Cover for the encoder at the rear end of a servo motor, exposed to coolant jets. Heights are measured from the face it sits on; angles from its cable receptacle.

The flange below is 89 across, with a 53.96 spigot, 6 high, that carries an O-ring. Four M3 screws on a 75 circle at 45°, 135°, 225° and 315° hold the cap down. Under it are a platform 50 across up to 17, a circuit board 50 across at 28 to 29.6, and a plug up to 35. Above the plug there must be room for one slack turn of 2.6 mm cable.

The receptacle is an M23 that points radially outward, centred at 41.5: flange 25 square, M2.5 screws 19.8 apart, rear barrel 17 across and 7 long, shell 20.2 high from the flange's back, on a gasket 0.8 thick when fitted. Its mouth must stay within 58 of the axis. You have 70 mm of height. Quantity: 3,000 a year.

A closed cup with a flat pad on its side suits an A380 die casting. Only the rim, the seat, the pad and the holes are machined, and the cap is then painted.

The cup tapers from 60 to 58 outside, so it draws from the die, and is 59 high. That leaves about 21 mm above the plug for the cable's turn. The rim is 89 across and 6 thick, with a 54 bore over the spigot; the screw heads are sunk 3 mm into it.

The pad's face is 31 from the axis, so with its gasket the receptacle ends at 52. A round spot face of 35 takes the square flange, whose corners are rounded, and a 17.5 hole takes the barrel. The wall behind the pad is about 5 mm at its thinnest, enough for M2.5 threads. These go right through, so their screws need sealant. Tapered ribs stand round the cup every 30°, with three more under the pad.

CAD program (CadQuery, mm):

```python
"""Encoder cap. z runs along the axis toward the closed end; the face it sits on is at z = 278."""

from math import cos, radians, sin, sqrt, tan
import cadquery as cq

STOCK = 0.5  # left on castings where they are machined
LEAD = 0.5  # lead-in chamfer
CLEARANCE = {2.5: 2.9, 3: 3.4, 4: 4.5, 5: 5.5}
MOUNT_ANGLES = (45, 135, 225, 315)
RIM_D = 89
ADAPTER_END_Z = 272
SEAM = 0.3
CAP_Z = 278
CAP_RIM_Z = 284
CAP_END_Z = 337
CAP_ROOT_D, CAP_END_D, CAP_ROUND, CAP_WALL, CAP_SEAT_D = 60, 58, 3, 3, 54
RIB_PITCH, RIB_ROOT_D, RIB_TIP_Z, RIB_W, RIB_TIP_W = 30, 85, 334, 3.1, 1.5
PAD_W, PAD_H, PAD_FRONT_Z, PAD_REAR_Z, PAD_RIB_PITCH, CAP_RECEPTACLE_Z = 29, 31, 304, 334, 8.5, 319.5
PAD_FACE_D = 35
CAP_SCREW_CIRCLE, CAP_SINK_D, CAP_SINK_DEPTH = 75, 6.4, 3
SIGNAL = dict(flange=25, flange_t=2.5, holes=19.8, screw=2.5, thread=23, pitch=1, neck=20.5, neck_l=9, lip=20.5, lip_l=3, length=20.2, bore=18.4, depth=10, tail=17, tail_l=7, pin=1, pin_l=7)  # M23
TAIL_PLAY = 0.5


def polar(radius, angle):
    return (-radius * sin(radians(angle)), radius * cos(radians(angle)))


def circle_of(diameter, angles):
    return [polar(diameter / 2, a) for a in angles]


def square_of(pitch, x=0, y=0):
    return [(x + i * pitch / 2, y + j * pitch / 2) for i, j in ((1, 1), (-1, 1), (-1, -1), (1, -1))]


def draft(depth, angle=2):
    return depth * tan(radians(angle))


def turned(contour):
    """A round piece about the axis, from its half section."""
    return cq.Workplane("XZ").polyline(contour).close().revolve(360, (0, 0, 0), (0, 1, 0))


CAP_RIM = [(CAP_SEAT_D / 2 - 1, CAP_Z), (RIM_D / 2 - SEAM, CAP_Z), (RIM_D / 2, CAP_Z + SEAM), (RIM_D / 2, CAP_RIM_Z + 1)]
CAP_SEAT = [(CAP_SEAT_D / 2 + LEAD, CAP_Z), (CAP_SEAT_D / 2, CAP_Z + 1), (CAP_SEAT_D / 2, CAP_RIM_Z + 1), (CAP_SEAT_D / 2 - 1, CAP_RIM_Z + 2)]
CAP_RECEPTACLE_HOLES = square_of(SIGNAL["holes"])
CAP_SCREWS = circle_of(CAP_SCREW_CIRCLE, MOUNT_ANGLES)


def rib(x, inner, root_r, tip_r, tip_z):
    """A gusset that rises from the cap's rim."""
    root_z = CAP_RIM_Z - 0.5
    return (
        cq.Workplane("XY", origin=(x, inner, root_z))
        .rect(RIB_W, root_r - inner, centered=(True, False))
        .workplane(offset=tip_z - root_z)
        .rect(RIB_TIP_W, tip_r - inner, centered=(True, False))
        .loft(ruled=True)
    )


def encoder_cap_room():
    """What the core forms inside the cap."""
    face, roof = CAP_Z - STOCK, CAP_END_Z - CAP_WALL
    room = turned([(0, face), (CAP_SEAT_D / 2 - STOCK + 0.2, face), (CAP_END_D / 2 - CAP_WALL - 0.6, roof), (0, roof)])
    return room.faces(">Z").edges().fillet(2)


def receptacle_pad():
    """The pad fills the room between two ribs, and narrows to the receptacle."""
    sections = []
    for z in (CAP_RIM_Z - 0.5, PAD_FRONT_Z, PAD_REAR_Z):
        top = PAD_H + STOCK + draft(PAD_REAR_Z - z, 0.8)
        half = PAD_W / 2 if z == PAD_REAR_Z else top * tan(radians(RIB_PITCH))
        foot, foot_y = PAD_W / 2 + draft(PAD_REAR_Z - z, 0.6), CAP_END_D / 2 - 5
        points = [(foot, foot_y, z), (half, top, z), (-half, top, z), (-foot, foot_y, z)]
        sections.append(cq.Wire.makePolygon([cq.Vector(*p) for p in points], close=True))
    return cq.Workplane(obj=cq.Solid.makeLoft(sections, True))


def encoder_cap_casting():
    """The receptacle's pad lies toward +y."""
    rim, face = RIM_D / 2 + STOCK, CAP_Z - STOCK
    casting = turned([(rim, face), (rim - 0.3, CAP_RIM_Z), (CAP_ROOT_D / 2, CAP_RIM_Z), (CAP_END_D / 2, CAP_END_Z), (0, CAP_END_Z), (0, face)])
    casting = casting.edges(cq.selectors.RadiusNthSelector(1)).fillet(1)  # root of the cap on its rim
    casting = casting.faces(">Z").edges().fillet(CAP_ROUND)
    casting = casting.union(receptacle_pad())
    gusset = rib(0, CAP_SEAT_D / 2, RIB_ROOT_D / 2, CAP_END_D / 2 + 0.4, RIB_TIP_Z)
    for angle in range(RIB_PITCH, 360, RIB_PITCH):
        casting = casting.union(gusset.rotate((0, 0, 0), (0, 0, 1), angle))
    for x in (-PAD_RIB_PITCH, 0, PAD_RIB_PITCH):
        casting = casting.union(rib(x, CAP_SEAT_D / 2, sqrt((RIB_ROOT_D / 2) ** 2 - x**2), PAD_H + STOCK, PAD_FRONT_Z))
    sinks = (
        cq.Workplane("XY", origin=(0, 0, CAP_RIM_Z - CAP_SINK_DEPTH))
        .pushPoints(CAP_SCREWS)
        .circle(CAP_SINK_D / 2)
        .extrude(CAP_SINK_DEPTH, taper=-5)
    )
    return casting.cut(encoder_cap_room()).cut(sinks)


# the machined face of the pad, looking outward
pad = cq.Plane(origin=(0, PAD_H, CAP_RECEPTACLE_Z), xDir=(0, 0, 1), normal=(0, 1, 0))
pad_face = (
    cq.Workplane(pad)
    .circle(PAD_FACE_D / 2)
    .extrude(3)
    .union(cq.Workplane(pad).rect(PAD_W, 2 * PAD_W, centered=(False, True)).extrude(3))
)
tail_hole = cq.Workplane(pad).workplane(offset=-12).circle((SIGNAL["tail"] + TAIL_PLAY) / 2).extrude(13)
receptacle_holes = (
    cq.Workplane(pad)
    .workplane(offset=-12)
    .pushPoints(CAP_RECEPTACLE_HOLES)
    .circle(SIGNAL["screw"] / 2)
    .extrude(13)
)
screw_holes = (
    cq.Workplane("XY", origin=(0, 0, CAP_Z - 1))
    .pushPoints(CAP_SCREWS)
    .circle(CLEARANCE[3] / 2)
    .extrude(CAP_RIM_Z - CAP_Z + 1)
)

cap = (
    encoder_cap_casting()
    .cut(turned([*CAP_RIM, (RIM_D, CAP_RIM[-1][1]), (RIM_D, ADAPTER_END_Z), (CAP_RIM[0][0], ADAPTER_END_Z)]))
    .cut(turned([*CAP_SEAT, (0, CAP_SEAT[-1][1]), (0, CAP_SEAT[0][1])]))
    .cut(pad_face)
    .cut(tail_hole)
    .cut(receptacle_holes)
    .cut(screw_holes)
)

result = cap
```
